- Job: close the round recess in the outer side of a humanoid robot's hip bracket, so that dirt and fingers stay out of the screws inside. It is the outermost thing on the hip and will be seen.
- Datum: the bracket's flat outer face, with the hip's pitch axis as centre.
- The recess is 62 mm across. In its middle stands a 12 mm post, level with the face, with an M5 thread. Six screw heads lie in the recess, at least 14 mm below the face.
- Round the recess the face is flat out to a radius of 44 mm.
- The hanging hand passes 20 mm outside the face.
- Loads: only knocks, from the hand or in a fall. The disc swings with the leg.
- Technicians must reach the six screws with hand tools.
- Indoors, dry. 40 a year.

This is a cover that must look solid, weigh little and come off quickly. At 40 a year no mould pays, so it is sintered from black PA12.

It is 84 mm across, which covers the 62 mm recess and still ends on the flat of the face. At 12 mm high it stays 8 mm clear of the hand. Behind, it is hollow: a 2.5 mm front, a 3 mm rim and a 16 mm boss in the middle. Boss and rim end in one plane, so the boss sits on the post while the rim closes on the face.

One M5 button screw holds it. The head lies in a recess 11 mm wide and 3 mm deep, just below the surface, with 9 mm of nylon under it. The outer edge is rounded to 4 mm, so that a passing hand slides off.

The part in build123d (millimetres):

```python
"""Hip disc."""

import math
from functools import cache
from build123d import *

CLEARANCE = {2: 2.4, 2.5: 2.9, 2.9: 3.4, 3: 3.4, 4: 4.5, 5: 5.5, 6: 6.6}
HIP_DISC = (84, 12)
Z = Vector(0, 0, 1)


def point(place, *p):
    return (place * Pos(*p)).position


def direction(place, v):
    return point(place, Vector(v)) - place.position


def face_of(runs):
    """A face from (start, middle, end) arcs, joined by straight lines."""
    edges = []
    for (a, middle, b), following in zip(runs, runs[1:] + runs[:1]):
        if (a - b).length > 1e-6:
            edges.append(Edge.make_three_point_arc(a, middle, b))
        if (following[0] - b).length > 1e-6:
            edges.append(Edge.make_line(b, following[0]))
    face = Face(Wire(edges))
    return Sketch([face if face.normal_at().Z > 0 else -face])


def outline(*corners):
    """A polygon of (x, y) or (x, y, radius) corners."""
    spots, runs = [Vector(*c[:2]) for c in corners], []
    for k, c in enumerate(corners):
        p, r = spots[k], c[2] if len(c) > 2 else 0
        u, v = (spots[k - 1] - p).normalized(), (spots[(k + 1) % len(spots)] - p).normalized()
        half = math.acos(max(-1, u.dot(v))) / 2
        runs.append((p + u * (r / math.tan(half)), p + (u + v).normalized() * (r / math.sin(half) - r), p + v * (r / math.tan(half))) if r else (p, p, p))
    return face_of(runs)


def spin(*corners, mode=Mode.ADD, at=Location()):
    """Revolves an outline of (radius, z) corners about z."""
    return revolve(at * Plane.XZ.location * outline(*corners), Axis(at.position, direction(at, Z)), mode=mode)


@cache
def make_hip_disc():
    r, high = HIP_DISC[0] / 2, HIP_DISC[1]
    with BuildPart() as part:
        spin((CLEARANCE[5] / 2, 0), (8, 0), (8, high - 2.5), (r - 3, high - 2.5, 2), (r - 3, 0), (r, 0), (r, high, 4), (5.5, high), (5.5, high - 3), (CLEARANCE[5] / 2, high - 3))
    return part.part


result = make_hip_disc()
```
